A self-righting boat carries ballast in a box on each side of its 10 mm keel bar, and this piece is the starboard box's outer wall, four a year. The box is floored with a 10 mm plate, flush with the keel's underside, and reaches up to the hull bottom, whose underside is 440 to 490 mm higher at the bar and rises outboard at 13 degrees; it must hold 635 kg of steel shot in resin, 5.7 kg a litre, filled no higher than 360 mm and poured as a liquid. A 70 mm shaft tube descends aft at 9 degrees on the centre line, its axis 480 mm above the keel's underside at x = 0, and the box may reach from 2,200 mm ahead of that point to 300 aft and 280 mm out from the centre line; the propeller works in the water behind it.

Half the ballast takes 635 / 5.7 = 111 litres. With 350 mm of filling height, the box needs about 0.32 m² of floor. The wall provides this with a rounded nose of 1,800 mm radius, a greatest inside half-width of 244 mm, and a straight tail that closes on the keel bar at 13 degrees. The slim tail lets the water close in gently ahead of the propeller.

The wall curves in plan only, so it can be cut flat from plate and rolled. While it is poured, the ballast presses at the floor with 0.35 × 5,700 × 9.81 = 19.6 kN/m². In 6 mm plate, a strip 485 mm high then sees 0.0196 × 485² / 20 / 6 = 38 N/mm², which 5052 bears even beside its welds.

The upper edge follows the hull bottom. At the tail, it is cut away round the shaft tube.

The part in FreeCAD (millimetres):

```python
"""Starboard keel cheek.

x runs aft from the boat's nose, so that the brief's x = 0 lies at x = 5956 here; y runs to starboard from the centre line, and z up from the keel's underside.
"""

import math
import FreeCAD as App
import Part
from FreeCAD import Vector

KEEL_Z, DEADRISE = 445, 13
ROCKER_X, ROCKER_RADIUS, ROCKER_ANGLE = 4700, 20000, 3.5
BOTTOM_T = 6
KEEL_T = 10
GAP = 0.1  # fit-up of the welded seams
FORE_FLOOR_Z = 730
BOX_X, BOX_HALF, BOX_RADIUS, BOX_TAPER = 5320, 198, 1800, 13  # the ballast keel's shoulder, from which it tapers aft
PROPELLER_X, PROPELLER_Z, SHAFT_ANGLE = 7250, 275, 9
TUBE_D = 70
TUBE_S = (100, 2040)

STEPS = 40  # points along each curved seam


def sin(angle):
    return math.sin(math.radians(angle))


def cos(angle):
    return math.cos(math.radians(angle))


def tan(angle):
    return math.tan(math.radians(angle))


INSET = -BOTTOM_T - GAP / 2  # the seam under the bottom plating
SEAM_RADIUS = ROCKER_RADIUS - INSET
ROCKER_END_X = ROCKER_X + SEAM_RADIUS * sin(ROCKER_ANGLE)


def seam_z(x, y):
    """Height of the seam under the bottom plating."""
    if x <= ROCKER_X:
        rise = INSET
    elif x <= ROCKER_END_X:
        rise = ROCKER_RADIUS - math.sqrt(SEAM_RADIUS**2 - (x - ROCKER_X) ** 2)
    else:
        rise = ROCKER_RADIUS - SEAM_RADIUS * cos(ROCKER_ANGLE) + (x - ROCKER_END_X) * tan(ROCKER_ANGLE)
    return KEEL_Z + (rise + y * sin(DEADRISE)) / cos(DEADRISE)


def outward(angle):
    return Vector(sin(angle), cos(angle), 0)


SHOULDER = Vector(BOX_X, BOX_HALF, 0)
CENTRE = SHOULDER - outward(BOX_TAPER) * BOX_RADIUS


def on_arc(angle, radius=BOX_RADIUS):
    return CENTRE + outward(angle) * radius


def above_seam(start, end):
    """All above the seam from start to one step past end, with its underside square to the rolled plate."""
    inner, outer = [], []
    for i in range(STEPS + 2):
        angle = start + (end - start) * i / STEPS
        foot = on_arc(angle)
        up = Vector(0, 0, seam_z(foot.x, foot.y))
        inner.append(on_arc(angle, BOX_RADIUS - 10) + up)
        outer.append(on_arc(angle, BOX_RADIUS + BOTTOM_T + 10) + up)
    parameters = [i / STEPS for i in range(STEPS + 2)]
    edges = []
    for points in (inner, outer):
        curve = Part.BSplineCurve()
        curve.interpolate(Points=points, Parameters=parameters)
        edges.append(curve.toShape())
    return Part.makeRuledSurface(edges[0], edges[1]).extrude(Vector(0, 0, FORE_FLOOR_Z))


def make_rolled_plate():
    """The cheek forward of the shoulder."""
    fore = -math.degrees(math.acos((KEEL_T / 2 + GAP / 2 - CENTRE.y) / BOX_RADIUS))
    rocker = math.degrees(math.asin((ROCKER_X - CENTRE.x) / BOX_RADIUS))
    middle = (fore + BOX_TAPER) / 2
    r0, r1 = BOX_RADIUS, BOX_RADIUS + BOTTOM_T
    outline = Part.Wire([
        Part.Arc(on_arc(fore, r0), on_arc(middle, r0), on_arc(BOX_TAPER, r0)).toShape(),
        Part.LineSegment(on_arc(BOX_TAPER, r0), on_arc(BOX_TAPER, r1)).toShape(),
        Part.Arc(on_arc(BOX_TAPER, r1), on_arc(middle, r1), on_arc(fore, r1)).toShape(),
        Part.LineSegment(on_arc(fore, r1), on_arc(fore, r0)).toShape(),
    ])
    plate = Part.Face(outline).extrude(Vector(0, 0, FORE_FLOOR_Z))
    return plate.cut([above_seam(rocker, fore), above_seam(rocker, BOX_TAPER)])


def make_flat_plate():
    """The cheek aft of the shoulder, notched for the shaft's tube."""

    def on_seam(x):
        y = BOX_HALF - (x - BOX_X) * tan(BOX_TAPER)
        return Vector(x, y, seam_z(x, y))

    aft_x = BOX_X + (BOX_HALF - KEEL_T / 2 - GAP / 2) / tan(BOX_TAPER)
    points = [on_seam(BOX_X + (ROCKER_END_X - BOX_X) * i / STEPS) for i in range(STEPS + 1)]
    rocker = Part.BSplineCurve()
    rocker.interpolate(points)
    top = on_seam(aft_x)
    foot = Vector(top.x, top.y, 0)
    outline = Part.Wire([
        rocker.toShape(),
        Part.LineSegment(points[-1], top).toShape(),
        Part.LineSegment(top, foot).toShape(),
        Part.LineSegment(foot, SHOULDER).toShape(),
        Part.LineSegment(SHOULDER, points[0]).toShape(),
    ])
    tube = Part.makeCylinder(
        TUBE_D / 2 + GAP,
        TUBE_S[1],
        Vector(PROPELLER_X, 0, PROPELLER_Z),
        Vector(-cos(SHAFT_ANGLE), 0, sin(SHAFT_ANGLE)),
    )
    sheet = Part.Face(outline).cut(tube).Faces[0]
    return sheet.extrude(outward(BOX_TAPER) * BOTTOM_T)


result = make_rolled_plate().fuse(make_flat_plate())
Part.show(result)
```
